One floor for a field robot's electronics bay, which is open above and has wheels throwing mud in front and behind.

Origin: the robot's middle, x across, y to the rear. It rests on two lengthwise rails, 20 wide at x = ±30, slotted for M5. Room: x ±155, y -132 to 105.

It carries:
- eight motor controllers at x = ±58 and ±108, y = -87 and 64 (M3, 57 apart along y);
- contactor at (0, 64), M3 55 apart;
- fuse and negative bar at (±12, -87), M3 53 apart;
- resistor at (126, -10), M3 59 apart;
- battery tray, M4 at (±93, -10), its 16 mm straps passing through at x = ±58, y = -48 and 28;
- four M5 posts at (±136, -75) and (±136, 60), for an upper deck of about 2 kg.

The battery rests 3.5 above the floor, is lifted 20 and leaves sideways.

Most of what stands here is held by M3 screws, 24 in all. In 3.04 mm sheet each gets six turns of thread, so no nuts are needed below. The sheet is also strong enough where it overhangs the rails: 30 N of jolting deck load at 96 mm gives 2,900 N mm. The window leaves 174 mm of flat sheet there, 268 mm³, so that is 11 MPa even without the lips' help.

The floor is laser-cut 5052, 300 x 230 mm, bent up on all four sides into a tray. The front and rear lips face the tyres and are 36 mm high to stop splashes. The side lips are only 16 mm, so the lifted battery passes over them. The lips stop 8 mm short of each corner, which leaves the corners open to drain.

Four slots of 16.4 x 4 mm let the straps through, and there is a window of 84 x 56 mm under the battery. Four M5 screws, at y = -110 and 87, hold it to the rails. It is anodised.

The model, in OpenSCAD:

```openscad
// Floor. A tray: its high lips keep off what the tyres throw, and its open corners drain it.

$fn = 96;
eps = 0.01;

COVER = 1.52;
PLATE = 3.04;
CLEAR_4 = 4.5;
CLEAR_5 = 5.5;
SIDES = [1, -1];
KEEL_X = 30;
FLOOR_W = 300;
FLOOR_Y = [-126.5, 103.5];
FLOOR_LIP = 16;
SPLASH_LIP = 36;
FLOOR_NOTCH = 8;
FLOOR_BOLTS = [-110, 87];
BATTERY = [170, 68, 58];
BATTERY_Y = -10;
PAD = [160, 16, 2];
END_STOP = [16, 20, 12];
TRAY_W = BATTERY[1] + 2 * (PAD[2] + COVER);
TRAY_BOLT = (BATTERY[0] + END_STOP[0]) / 2;
STRAP_X = 58;
STRAP_W = 16;
STRAP_T = 1;
DECK_POSTS = [for (a = SIDES, y = [-75, 60]) [a * 136, y]];
FLOOR_WINDOW = [84, 56];
EAR = 9;
CONTROLLER_AT = [for (y = [-87, 64], a = SIDES, x = [108, 58]) [a * x, y]];  // a drive and a steering controller for each wheel

// Length of each unit along y, and its places
ON_FLOOR = [
    [48, CONTROLLER_AT],   // Motor controller
    [46, [[0, 64]]],       // Contactor
    [44, [[12, -87]]],     // Fuse holder
    [44, [[-12, -87]]],    // Negative bar
    [50, [[126, -10]]]     // Brake resistor
];

FLOOR_M3 = [for (unit = ON_FLOOR, p = unit[1], b = SIDES) [p[0], p[1] + b * (unit[0] + EAR) / 2]];
TRAY_BOLTS = [for (a = SIDES) [a * TRAY_BOLT, BATTERY_Y]];
KEEL_BOLTS = [for (a = SIDES, y = FLOOR_BOLTS) [a * KEEL_X, y]];

middle = [0, (FLOOR_Y[0] + FLOOR_Y[1]) / 2, 0];
long = FLOOR_Y[1] - FLOOR_Y[0];

// Holes through the floor plate.
module drill(points, d) {
    for (p = points)
        translate([p[0], p[1], -eps])
            cylinder(d = d, h = PLATE + 2 * eps);
}

// A rectangle standing on y = 0, with its two lower corners rounded.
module trough(width, high, r) {
    hull() {
        for (a = SIDES)
            translate([a * (width / 2 - r), r])
                circle(r);
        translate([-width / 2, high - 1])
            square([width, 1]);
    }
}

// The section of a sheet bent up at both sides, with inner radius t.
module channel(width, high, t) {
    difference() {
        trough(width, high, 2 * t);
        translate([0, t])
            trough(width - 2 * t, high - t + eps, t);
    }
}

difference() {
    translate(middle) {
        rotate([90, 0, 0])
            linear_extrude(height = long - 2 * FLOOR_NOTCH, center = true)
                channel(FLOOR_W, FLOOR_LIP, PLATE);
        rotate([90, 0, 90])
            linear_extrude(height = FLOOR_W - 2 * FLOOR_NOTCH, center = true)
                channel(long, SPLASH_LIP, PLATE);
    }

    translate([0, BATTERY_Y, -eps])
        linear_extrude(height = PLATE + 2 * eps) {
            for (a = SIDES, b = SIDES)
                translate([a * STRAP_X, b * (TRAY_W + STRAP_T) / 2])
                    square([STRAP_W + 0.4, 4], center = true);  // the straps pass through these
            offset(r = 8)
                square([FLOOR_WINDOW[0] - 16, FLOOR_WINDOW[1] - 16], center = true);
        }

    drill(FLOOR_M3, 3);
    drill(TRAY_BOLTS, CLEAR_4);
    drill(DECK_POSTS, CLEAR_5);
    drill(KEEL_BOLTS, CLEAR_5);
}
```
